Front plate of a slide-in fan tray for a network switch; 20,000 a year, dry indoor use. Datum: on its front surface, midway between the two captive screws, x right, y into the bay, z up.

- Bay: 168.4 wide, 41.6 high. The chassis face beside it is the stop.
- Two captive screws at x ±90, z 0: body 6.8 across, knurled spigot 5.6 across and 0.95 long, pressed in.
- Four fans, 40 square with 38 bores, front faces at y 12.5, centred at x ±21.25 and ±63.75. This part clamps them.
- Two M2 screws per fan, at (−16, +16) and (+16, −16) from its centre, arrive from behind, reach y 8.5 and pull 250 N each.
- Earthing strips seat on bare metal at z ±20. Each clips round a land 7.2 deep, centred at y 6.8, with hooks 4.45 wide at x 0, ±39.2 and ±78.4 that grip 1 mm below the seat.
- 14 l/s of air leaves forwards; no 4 mm rod may enter.
- Pull: 50 N on one captive screw.

The plate must clamp fans, earth to the bay and let air out, so I fold one 1 mm DC01 sheet into a channel 12.5 deep. It has 260 vents, which at this volume means a progressive die. The folded plate is bright zinc plated, as bare DC01 would rust under the earthing strips; the flanges are then masked from the black powder.

- **Vents:** 3.5 mm, staggered, with 1.1 webs; 46% open.
- **Lips:** eight collars, tapped M2, give 1.8 of thread where bare sheet gives 1. The lips' slanted edges stay 0.2 outside the fan bores.
- **Ears:** 50 N acts 7.5 mm beyond the flange's end, on a section 37 high: 50 × 7.5 / (37 × 1² / 6) = 61 MPa on average, safe for DC01. The holes are 5.5, for the press fit.
- **Flanges:** windows 4.9 wide on both sides of each land let the hooks through.
- **Side tabs:** 168 across, so they guide with 0.2 a side. Their rear edges bend inward by 25° to find the bay.

The model, in CadQuery:

```python
"""Faceplate. Perforated face with two ears; each flange, left unpainted for the fingers, ends in return lips and two side tabs."""

import math

import cadquery as cq

FANS = 4
FAN_PITCH = 42.5
FAN_HOLES = 32
FAN_X = [(i - (FANS - 1) / 2) * FAN_PITCH for i in range(FANS)]
POSTS = [(x - side * FAN_HOLES / 2, side * FAN_HOLES / 2) for x in FAN_X for side in (1, -1)]
BAY_W = 168.4
BAY_PLAY = 0.4
SHEET = 1
WIDTH = BAY_W - BAY_PLAY
HEIGHT = 40
BEND_R = 0.5
BEND_OUT = BEND_R + SHEET
RELIEF = 1.2  # beside the lips and side tabs
FLAT_H = HEIGHT - 2 * BEND_OUT
FLAT_W = WIDTH - 2 * BEND_OUT
EAR_LEFT, EAR_RIGHT = -99.5, 97.5
EAR_R = 1.5
EAR_NOTCH = 2
FERRULE_X = (-90, 90)
EAR_HOLE_D = 5.5
PLENUM = 12.5
VENT_D = 3.5
VENT_COLUMNS, VENT_ROWS = 52, 5
VENT_DX, VENT_DZ = 3.15, 6.7
VENTS = [((c - (VENT_COLUMNS - 1) / 2) * VENT_DX, (r - (VENT_ROWS - 1) / 2 + (0.25 if c % 2 else -0.25)) * VENT_DZ)
         for c in range(VENT_COLUMNS) for r in range(VENT_ROWS)]
LIP = 8
LIP_ROOT, LIP_TIP = 10, 15  # from a fan's axis to the lip's slanted edge
COLLAR_H = 0.8
HORN_X, HORN_Y = 7.5, PLENUM - 0.2
SCALLOP_X, SCALLOP_Y = 4.5, PLENUM - 1
LAND_FRONT, LAND_REAR = 3.2, 10.4
SIDE_FRONT, SIDE_REAR = BEND_OUT + RELIEF, PLENUM - BEND_OUT - RELIEF
SIDE_GAP = 1
RAMP_L, RAMP_ANGLE, RAMP_Z = 1.9, 25, 11.5  # lead-in on each side tab
FINGERS = 33
FINGER_PITCH = 4.9
HOOK_EVERY = 8
HOOK_X = [(i - (FINGERS - 1) / 2) * FINGER_PITCH for i in range(0, FINGERS, HOOK_EVERY)]
POST_THREAD = 2


def scallop_outline():
    """A flange's rear edge in front of a fan."""
    half = [(LIP_ROOT - RELIEF, PLENUM - BEND_OUT), (LIP_ROOT - RELIEF, HORN_Y), (HORN_X, HORN_Y), (SCALLOP_X, SCALLOP_Y)]
    return half + [(-x, y) for x, y in reversed(half)]


def ramp_bend(radius, angle):
    """A point on the bend between a side tab and its lead-in."""
    a = math.radians(angle)
    return FLAT_W / 2 + radius * math.cos(a), SIDE_REAR + radius * math.sin(a)


bend_y, bend_z = PLENUM - BEND_OUT, FLAT_H / 2
plate = (
    cq.Workplane("XY")
    .box(FLAT_W, PLENUM, HEIGHT, centered=(True, False, True))
    .edges("|X").fillet(BEND_OUT)
    .faces("<X or >X").shell(-SHEET)
    .cut(cq.Workplane("XY", origin=(0, PLENUM, 0)).box(WIDTH, 4 * SHEET, HEIGHT - 2 * LIP))
)

# Air passages through the lips
passage = (
    cq.Workplane("XZ", origin=(0, bend_y, 0))
    .polyline([(-LIP_TIP, HEIGHT / 2 - LIP), (LIP_TIP, HEIGHT / 2 - LIP), (LIP_ROOT, bend_z), (LIP_ROOT, HEIGHT / 2),
               (-LIP_ROOT, HEIGHT / 2), (-LIP_ROOT, bend_z)])
    .close()
    .extrude(-BEND_OUT)
    .mirror("XY", union=True)
)
# Scalloped edge between two lips, with a horn at each end
scallop = (
    cq.Workplane("XY", origin=(0, 0, HEIGHT / 2 - SHEET))
    .polyline(scallop_outline())
    .close()
    .extrude(SHEET)
    .mirror("XY", union=True)
)
for x in FAN_X:
    plate = plate.cut(passage.translate((x, 0, 0))).union(scallop.translate((x, 0, 0)))

# Side tabs
side_tabs = (
    cq.Workplane("XY", origin=(0, SIDE_FRONT, 0))
    .box(WIDTH, SIDE_REAR - SIDE_FRONT, HEIGHT, centered=(True, False, True))
    .edges("|Y").fillet(BEND_OUT)
    .faces("<Y or >Y").shell(-SHEET)
    .cut(cq.Workplane("XY").box(2 * WIDTH, 2 * PLENUM, SIDE_GAP))
)
# Their lead-ins, bent inward
ramps = (
    cq.Workplane("XY", origin=(0, 0, SIDE_GAP / 2))
    .moveTo(WIDTH / 2, SIDE_REAR)
    .threePointArc(ramp_bend(BEND_OUT, RAMP_ANGLE / 2), ramp_bend(BEND_OUT, RAMP_ANGLE))
    .polarLine(RAMP_L, 90 + RAMP_ANGLE)
    .polarLine(SHEET, 180 + RAMP_ANGLE)
    .polarLine(RAMP_L, RAMP_ANGLE - 90)
    .threePointArc(ramp_bend(BEND_R, RAMP_ANGLE / 2), (WIDTH / 2 - SHEET, SIDE_REAR))
    .close()
    .extrude(RAMP_Z - SIDE_GAP / 2)
    .mirror("XY", union=True)
    .mirror("YZ", union=True)
)
# Ears
ears = (
    cq.Workplane("XY", origin=((EAR_LEFT + EAR_RIGHT) / 2, 0, 0))
    .box(EAR_RIGHT - EAR_LEFT, SHEET, HEIGHT, centered=(True, False, True))
    .edges("|Y").fillet(EAR_R)
    .cut(
        cq.Workplane("XZ")
        .pushPoints([(0, -HEIGHT / 2), (0, HEIGHT / 2)])
        .rect(FLAT_W + 2 * EAR_NOTCH, 2 * BEND_OUT)
        .extrude(-SHEET)
    )
)
plate = plate.union(side_tabs).union(ramps).union(ears)

# Windows for the strips' hooks
for front, rear in ((0, LAND_FRONT), (LAND_REAR, PLENUM)):
    plate = plate.cut(
        cq.Workplane("XZ", origin=(0, front, 0))
        .pushPoints([(x, side * (HEIGHT - BEND_OUT) / 2) for x in HOOK_X for side in (1, -1)])
        .rect(FINGER_PITCH, BEND_OUT)
        .extrude(front - rear)
    )

plate = plate.cut(cq.Workplane("XZ").pushPoints(VENTS).circle(VENT_D / 2).extrude(-SHEET))
plate = plate.cut(
    cq.Workplane("XZ").pushPoints([(x, 0) for x in FERRULE_X]).circle(EAR_HOLE_D / 2).extrude(-SHEET)
)

# Tapped collars for the post screws
posts = cq.Workplane("XZ", origin=(0, PLENUM, 0)).pushPoints(POSTS)
plate = plate.union(posts.circle((POST_THREAD + SHEET) / 2).extrude(SHEET + COLLAR_H))
plate = plate.cut(posts.circle(POST_THREAD / 2).extrude(SHEET + COLLAR_H))

result = plate
```
